- Seals the joint between the two main castings of a servo motor against splashes and dust.
- Measured from the motor's axis, both castings have the same outline: 137.9 mm square, corners hollowed to ±44 mm with 15 mm arcs, left and right sides slightly crowned.
- Inside the joint a metal stop of 132 mm diameter holds the two faces 0.8 mm apart.
- Four M5 screws cross the joint at ±59.1 / ±35.9 mm. Their heads lie in a sealed chamber.
- The joint reaches about 100 °C and sees some grease.
- It is opened only to change bearings.
- Quantity: 10,000 a year.

The metal stop fixes the gap at 0.8 mm, so thickness alone sets the squeeze. A 1 mm sheet is pressed by 20%, enough to seal without pushing the castings apart.

Nitrile rubber stands the grease and warmth. The piece is flat, so a steel-rule die cuts it from sheet in one stroke.

The outside follows the castings. The opening is 132.4 mm across, 0.2 mm clear of the stop all round, so no rubber is caught on the metal faces.

At each screw the opening widens by a 5.5 mm radius. The shanks therefore lie inside the seal line and, with their heads in a sealed chamber, need no seals of their own. The strip is narrowest in the hollow corners, at about 2.2 mm. Rounded inner corners of 1.5 mm keep it from tearing there when it is handled.

The model, in FreeCAD:

```python
"""Joint gasket."""

from math import radians, sqrt, tan

import FreeCAD as App
import Part
from FreeCAD import Vector

FLANGE = 140
HALF = FLANGE / 2
SEAM = 120
NOTCH, NOTCH_R, EDGE_R = 45, 14, 3  # hollow corners, which make room for the motor's flange bolts
SIDE_FLAT, SIDE_DROP = 15, 3.5  # crowned sides
DRAFT = 0.5  # the outside narrows toward the seam
TIE_SCREWS = (118.2, 71.8)
GASKET_T = 1
STOP_D = 132


def arc(centre, start, end):
    """Three points on the shorter arc from start to end."""
    middle = (start + end) * 0.5 - centre
    radius = (start - centre).Length
    return [start, centre + middle * (radius / middle.Length), end]


def outline(corner, right, top):
    """A closed wire from the +x +y corner and the +x and +y sides."""
    pieces = []
    for s in (1, -1):
        pieces += [(points, s, s) for points in corner + [top]]
        pieces += [(points, -s, s) for points in reversed(corner)]
        pieces.append((right, -s, -s))
    edges = []
    for points, sx, sy in pieces:
        points = [Vector(sx * p.x, sy * p.y, 0) for p in points]
        curve = Part.LineSegment(*points) if len(points) == 2 else Part.Arc(*points)
        edges.append(curve.toShape())
    return Part.Wire(edges)


def rim_section(z):
    """The castings' outline at z, measured back from the motor's flange face; the gasket itself starts at z = 0."""
    inset = (SEAM - abs(z - SEAM)) * tan(radians(DRAFT))
    half, notch, edge_r = HALF - inset, NOTCH - inset, EDGE_R - inset

    # centres of the crowned side and of the three rounded corners
    crown_r = (SIDE_DROP**2 + (NOTCH - SIDE_FLAT) ** 2) / (2 * SIDE_DROP)
    crown = Vector(HALF - crown_r, SIDE_FLAT, 0)
    brow_y = NOTCH - EDGE_R
    brow = Vector(crown.x + sqrt((crown_r - EDGE_R) ** 2 - (brow_y - SIDE_FLAT) ** 2), brow_y, 0)
    hollow = Vector(NOTCH + NOTCH_R, NOTCH + NOTCH_R, 0)
    tip = Vector(NOTCH - EDGE_R, HALF - EDGE_R, 0)

    p1 = Vector(half, SIDE_FLAT, 0)
    p2 = crown + (brow - crown) * ((crown_r - inset) / (crown_r - EDGE_R))
    p3 = Vector(brow.x, notch, 0)
    p4 = Vector(hollow.x, notch, 0)
    p5 = Vector(notch, hollow.y, 0)
    p6 = Vector(notch, tip.y, 0)
    p7 = Vector(tip.x, tip.y + edge_r, 0)
    corner = [
        arc(crown, p1, p2),
        arc(brow, p2, p3),
        [p3, p4],
        arc(hollow, p4, p5),
        [p5, p6],
        arc(tip, p6, p7),
    ]
    right = [Vector(half, -SIDE_FLAT, 0), p1]
    top = [p7, Vector(-p7.x, p7.y, 0)]
    return Part.Face(outline(corner, right, top))


def opening(radius, screw_r, fillet_r):
    """The round opening with its bays for the tie screws."""
    screw = Vector(TIE_SCREWS[0] / 2, TIE_SCREWS[1] / 2, 0)
    reach = screw.Length
    out = screw * (1 / reach)
    across = Vector(-out.y, out.x, 0)

    # the fillets touch the opening and the bay from outside
    along = ((radius + fillet_r) ** 2 + reach**2 - (screw_r + fillet_r) ** 2) / (2 * reach)
    aside = sqrt((radius + fillet_r) ** 2 - along**2)
    low = out * along - across * aside
    high = out * along + across * aside

    p1 = low * (radius / (radius + fillet_r))
    p2 = screw + (low - screw) * (screw_r / (screw_r + fillet_r))
    p3 = screw + (high - screw) * (screw_r / (screw_r + fillet_r))
    p4 = high * (radius / (radius + fillet_r))
    corner = [
        arc(low, p1, p2),
        [p2, screw + out * screw_r, p3],
        arc(high, p3, p4),
    ]
    right = [Vector(p1.x, -p1.y, 0), Vector(radius, 0, 0), p1]
    top = [p4, Vector(0, radius, 0), Vector(-p4.x, p4.y, 0)]
    return Part.Face(outline(corner, right, top))


thickness = Vector(0, 0, GASKET_T)
rim = rim_section(SEAM).extrude(thickness)
hole = opening(STOP_D / 2 + 0.2, 5.5, 1.5).extrude(thickness)

result = rim.cut(hole)
Part.show(result)
```
